Between the lower bay of a mobile robot and its all-round scanner slot lies a shelf that carries about 180 N of electronics tray through a ring of 10 mm wide bars. From the vehicle's centre, it rests on two webs at y = ±113 and on four ledges with M4 threads at (±224, ±185) and (±224, ±235); 30 mm pillars pass at (±185, ±130), the bars take M4 screws from above at (±140, ±140) and (±195, ±104), light covers take M3 screws at (±60, ±267) and (±301, ±267), and lamp leads drop at (0, ±235). Scanner heads of 60 mm stand at (±340, 0) and must slide out endways, cables need the space inside the bars, and the outline follows covers of 790 x 580 mm with 15 mm corners; 50 a year.

Everything here is a flat outline with holes, so it is laser-cut from one sheet of S235, tapped and powder coated. The sheet is 4 mm thick, which gives an M4 thread nearly six turns without inserts.

The middle is cut out to 380 x 270 mm, exactly the inside of the ring of bars, and leaves the way for cables as large as it can be. The pillars get 34 mm square ways, 2 mm clear all round, which run into that opening at its corners.

Each scanner stands in a notch 62 mm wide that is open to the end. A closed hole would trap the head; the notch lets the scanner slide straight out. The lamp leads have 20 mm holes.

The model, in CadQuery:

```python
"""Shelf."""

import cadquery as cq

BASE_L, BASE_W, BASE_R = 790, 580, 15
SHELF_T = 4
LIGHT_GAP = 36
LIGHT_Y = 288
LIGHT_SCREWS = (42, 283)
LIGHT_SCREW_Y = 21
WEB_Y = 115
PILLAR, PILLAR_X = 30, 185
PILLAR_Y = WEB_Y + PILLAR / 2
WING_X = PILLAR_X + PILLAR / 2
WING_W = 130
WING_SCREW_X = 24
WING_SCREW_PITCH = 50
WING_Y = WEB_Y + PILLAR + WING_W / 2
LIDAR_X = 340
LIDAR_HEAD = 60
COLLAR_T = 10
CORE_L, CORE_W = 2 * (WING_X - COLLAR_T), 2 * (WEB_Y + PILLAR - COLLAR_T)  # the core inside the scan slot
COLLAR_SIDE_SCREWS, COLLAR_END_SCREWS = (-140, 140), (-104, 104)
PILLAR_WAY = (PILLAR + 4, PILLAR + 4, 2)  # through shelf and tray
LIDAR_NOTCH = LIDAR_HEAD + 2  # open to the shelf's end: with the end cover off and four screws out, a scanner slides out
CLEAR = {2.5: 2.9, 3: 3.4, 4: 4.5, 5: 5.5, 6: 6.6, 8: 9, 10: 11}  # ISO 273, medium
SIDES = (-1, 1)


def grid(a, b):
    return [(i * a / 2, j * b / 2) for i in SIDES for j in SIDES]


def turned(points):
    """The points, and the same for the other side of the robot."""
    return [(s * x, s * y) for s in (1, -1) for x, y in points]


PILLARS = grid(2 * PILLAR_X, 2 * PILLAR_Y)
WING_SCREWS = [(x, y + s * WING_SCREW_PITCH / 2) for x, y in grid(2 * (WING_X + WING_SCREW_X), 2 * WING_Y) for s in SIDES]
COLLAR_SCREWS = turned([(x, (CORE_W + COLLAR_T) / 2) for x in COLLAR_SIDE_SCREWS] + [((CORE_L + COLLAR_T) / 2, y) for y in COLLAR_END_SCREWS])
DIFFUSER_SCREWS = turned([(s * (LIGHT_GAP / 2 + x), LIGHT_SCREW_Y - LIGHT_Y) for s in SIDES for x in LIGHT_SCREWS])
STRIP_HOLE_Y = 235

pillar_ways = (
    cq.Workplane("XY")
    .pushPoints(PILLARS)
    .rect(PILLAR_WAY[0], PILLAR_WAY[1])
    .extrude(SHELF_T)
    .edges("|Z")
    .fillet(PILLAR_WAY[2])
)

shelf = (
    cq.Workplane("XY")
    .box(BASE_L, BASE_W, SHELF_T, centered=(True, True, False))
    .edges("|Z")
    .fillet(BASE_R)
    .faces(">Z")
    .workplane(origin=(0, 0, SHELF_T))
    .rect(CORE_L, CORE_W)
    .cutThruAll()
    .pushPoints([(s * BASE_L / 2, 0) for s in SIDES])
    .slot2D(BASE_L - 2 * LIDAR_X + LIDAR_NOTCH, LIDAR_NOTCH)
    .cutThruAll()
    .cut(pillar_ways)
    .pushPoints(turned([(0, STRIP_HOLE_Y)]))
    .hole(20)
    .pushPoints(WING_SCREWS)
    .hole(CLEAR[4])
    .pushPoints(COLLAR_SCREWS)
    .hole(4)
    .pushPoints(DIFFUSER_SCREWS)
    .hole(3)
)

result = shelf
```
